- Sits on a centrifuge's upright motor shaft. It centres the lift-off rotor, drives it and houses the pawls that hold it down.
- Heights are from the seated hub's lower face.
- Hub: 35° cone, 40 mm wide at 0, running into a 30 mm bore up to +66.
- Motor shaft: 20 mm k6, top at +13.5; 6 × 60 mm cross pin at −13.
- Two 6 mm thick pawls on 3 mm pins, 10 mm either side of the axis at +40. Their 4.5 mm springs stand 3.6 mm off the axis, feet at +23. A 6 mm release plunger comes down between the pawls.
- Two 5 mm torque pins at 25.5 mm radius.
- O-ring 26.5 × 2 at +22.
- Room: motor face at −28, knob's roof at +82; a sensor limits the diameter below the hub to 65 mm.
- 750 W at 4,200 rpm; faster rotors will follow.
- Condensation, 70% ethanol.
- 3,000 a year.

Bore, cone and spigot must run true to one axis, so the head is turned from 17-4PH bar, and the surfaces that fit shaft and hub are ground. The steel is strong and resists the wet chamber.

- **Spigot and cone:** the 29.9 mm spigot guides the hub and the cone seats it. The cone's half-angle has a tangent of 0.32, above a usual steel friction of 0.2, so the hub doesn't jam.
- **Bore:** 19.97 mm, shrunk onto the shaft. Heating to 300 °C opens it by about 0.06 mm, enough to drop it on. The cross pin secures it.
- **Slot:** 6.4 mm wide from the top down to +33. It gives the pawls 0.2 mm a side and lets the plunger in. Two 5 mm pockets below it hold the springs.
- **Flange:** 62 mm across and 20 mm thick. It leaves 3 mm of metal outside the torque pins' holes and 1.5 mm to the sensor.
- **Groove:** 1.6 mm deep, which squeezes the O-ring by about 17%.

The part in FreeCAD (millimetres):

```python
"""Drive head. z = 0 lies 34 mm above the seated hub's lower face."""

import FreeCAD as App
import Part
from FreeCAD import Vector
from math import radians, tan

Y = Vector(0, 1, 0)
Z = Vector(0, 0, 1)
SIDES = (-1, 1)
MOTOR_SHAFT_D = 20
HEAD_R, HEAD_BOTTOM, HEAD_FLANGE, HEAD_TOP, CROSS_PIN_Z = 15, -56, -36, 40, -47
HUB_BOTTOM = -34
CONE_R = 20
CONE = 35
CONE_SLOPE = tan(radians(CONE / 2))
TORQUE_R = 25.5
SLOT_W = 6.4
SLOT_Z = -1
SEAL_Z = -12
PAWL_R = 10
PAWL_Z = 6
PAWL_SPRING_R = 3.6
PAWL_SPRING_Z = -11


def rods(d, places, along, length):
    """Round posts from the places."""
    return [Part.makeCylinder(d / 2, length, Vector(*p), along) for p in places]


def groove(r, z0, z1):
    ring = Part.makeCylinder(r + 10, z1 - z0, Vector(0, 0, z0))
    return ring.cut(Part.makeCylinder(r, z1 - z0, Vector(0, 0, z0)))


def cone_z(r):
    return HUB_BOTTOM + (CONE_R - r) / CONE_SLOPE


SPIGOT_R = HEAD_R - 0.05
SPIGOT_Z = cone_z(SPIGOT_R)
HEAD_CONE_R = CONE_R + (HUB_BOTTOM - HEAD_FLANGE) * CONE_SLOPE
HEAD_GROOVE, HEAD_SOCKET, HEAD_BORE = (13.35, SEAL_Z - 1.3, SEAL_Z + 1.3), 36, MOTOR_SHAFT_D - 0.03  # shrunk onto the shaft

flange = Part.makeCylinder(31, HEAD_FLANGE - HEAD_BOTTOM, Vector(0, 0, HEAD_BOTTOM))
cone = Part.makeCone(HEAD_CONE_R, SPIGOT_R, SPIGOT_Z - HEAD_FLANGE, Vector(0, 0, HEAD_FLANGE))
spigot = Part.makeCylinder(SPIGOT_R, HEAD_TOP - 3 - SPIGOT_Z, Vector(0, 0, SPIGOT_Z))
tip = Part.makeCone(SPIGOT_R, SPIGOT_R - 2, 3, Vector(0, 0, HEAD_TOP - 3))
head = flange.multiFuse([cone, spigot, tip]).removeSplitter()

head = head.cut(groove(*HEAD_GROOVE))
head = head.cut(rods(HEAD_BORE, [(0, 0, HEAD_BOTTOM)], Z, HEAD_SOCKET))
head = head.cut(Part.makeBox(40, SLOT_W, HEAD_TOP - SLOT_Z, Vector(-20, -SLOT_W / 2, SLOT_Z)))
head = head.cut(rods(3, [(s * PAWL_R, -20, PAWL_Z) for s in SIDES], Y, 40))
head = head.cut(rods(5, [(s * PAWL_SPRING_R, 0, PAWL_SPRING_Z) for s in SIDES], Z, 20))
head = head.cut(rods(5, [(s * TORQUE_R, 0, HEAD_BOTTOM) for s in SIDES], Z, HEAD_FLANGE - HEAD_BOTTOM))
head = head.cut(rods(6, [(0, -40, CROSS_PIN_Z)], Y, 80))

result = head.removeSplitter()
Part.show(result)
```
